A pool cleaner runs on two endless tracks, each round a driven front wheel and a following rear wheel. The axles are fixed, so nothing can take up slack.

- Axles: 310 mm apart, 71 mm above the floor on which the track lies.
- Wheels: 54 gaps each, between teeth with their tips at radius 65 and roots at 60.9. A gap is 5.2 mm wide at the tips and 3.3 at the roots. The toothed rim is 37 mm wide and ends 17.5 outside the track's middle, 0.2 short of a cap of radius 63.
- A groove round the track's middle, 4.3 mm wide at the tips and 3.4 at the roots, is there for guidance.
- A side plate between the runs reaches 59.3 mm above and below the axles' line.
- Width available: 42 mm.
- Pull: 32 N in steady driving, 75 N at peak.
- It must grip wet tile and concrete, in chlorinated or salt water.
- 100,000 a year.

With fixed axles the track must make its own tension, so it is moulded endless, for axles 2.8 mm closer together. The loop is then 5.6 mm short of 1,038 mm. In polyurethane of 90 Shore A, taken at 34 MPa, the 3 × 40 mm band pulls 120 × 34 × 0.0054 = 22 N in each run. The steady 32 N stretch it by 0.8%.

Inside stand 134 lugs, at 7.75 mm once the track is stretched, which is the pitch of the wheels' gaps. They are 4.5 mm thick at the band and 2.6 at the tip, with at least 0.3 mm free on each side, and 3.9 mm deep, so they go on driving when a peak slackens one run. A 2.4 mm rib runs in the groove and keeps the track from drifting inward. Outward, the lugs' ends meet the cap after 0.5 mm, just before the rib, with 0.56 mm, meets the groove's side.

Outside, 67 cross ribs stand 2.9 mm proud and bring the track to the floor. There are two lugs to each rib, so the pattern closes without a step.

The model, in CadQuery:

```python
"""Track. Of 90 Shore A polyurethane, which the rated pull stretches by less than 1%.

Here x runs along the track, y up and z along the axles; the origin lies midway between the axles, in the middle of the track's width.
AXLE_Y is half the distance between the axles, and AXLE_Z their height above the floor."""

import math
import cadquery as cq

AXLE_Y, AXLE_Z = 155, 71
TRACK_WIDTH = 40
BAND_IN, BAND_OUT, LUG_TIP, LUG_WIDTH = 65.1, 68.1, 61.2, 34.4
TRACK_SHORT = 1.4  # at each end: the track is drawn as moulded, 0.5% short, and pulls 22 N in each run once it is stretched on
WHEEL_TEETH, SPAN_TEETH, GUIDE_WIDTH = 54, 40, 2.4  # one pitch, 7.75, on the wheels and on the straights


def turn(angle):
    return cq.Location((0, 0, 0), (0, 0, 1), angle)


def track_places(count):
    """Evenly spaced places on the band's middle line, from the top: a point on the axles' line and the outward direction."""
    end, r = AXLE_Y - TRACK_SHORT, (BAND_IN + BAND_OUT) / 2
    half_loop = 2 * end + math.pi * r
    for k in range(count):
        half, t = divmod(end + 2 * half_loop * k / count, half_loop)
        yield turn(180 * half) * cq.Location((end - min(t, 2 * end), 0, 0)) * turn(90 + math.degrees(max(t - 2 * end, 0) / r))


def loop(r_out, r_in, width):
    """A closed band around both axles, centred on the track's width."""
    return (
        cq.Workplane("XY")
        .slot2D(span + 2 * r_out, 2 * r_out)
        .slot2D(span + 2 * r_in, 2 * r_in)
        .extrude(width / 2, both=True)
    )


def along_track(body, count):
    shape = body.val()
    return cq.Workplane("XY").newObject([shape.moved(place) for place in track_places(count)])


lugs, span = 2 * SPAN_TEETH + WHEEL_TEETH, 2 * (AXLE_Y - TRACK_SHORT)
track = loop(BAND_OUT, BAND_IN, TRACK_WIDTH)
rib = (
    cq.Workplane("YZ", origin=(BAND_OUT - 0.3, 0, 0))
    .rect(2 * 2.9, TRACK_WIDTH - 2 * 0.3)
    .workplane(offset=AXLE_Z - (BAND_OUT - 0.3))
    .rect(2 * 1.5, TRACK_WIDTH - 2 * 2)
    .loft(ruled=True)
)
track = track.union(along_track(rib, lugs // 2))

# lugs for the wheels' teeth, which end inside the caps' rims, and a guide rib that runs in the wheels' grooves
track = track.union(loop(BAND_IN + 0.5, LUG_TIP + 0.3, GUIDE_WIDTH))
lug = (
    cq.Workplane("XY")
    .polyline([(BAND_IN + 0.3, 2.3), (LUG_TIP, 1.3), (LUG_TIP, -1.3), (BAND_IN + 0.3, -2.3)])
    .close()
    .extrude(LUG_WIDTH / 2, both=True)
)
track = track.union(along_track(lug, lugs))

result = track
```
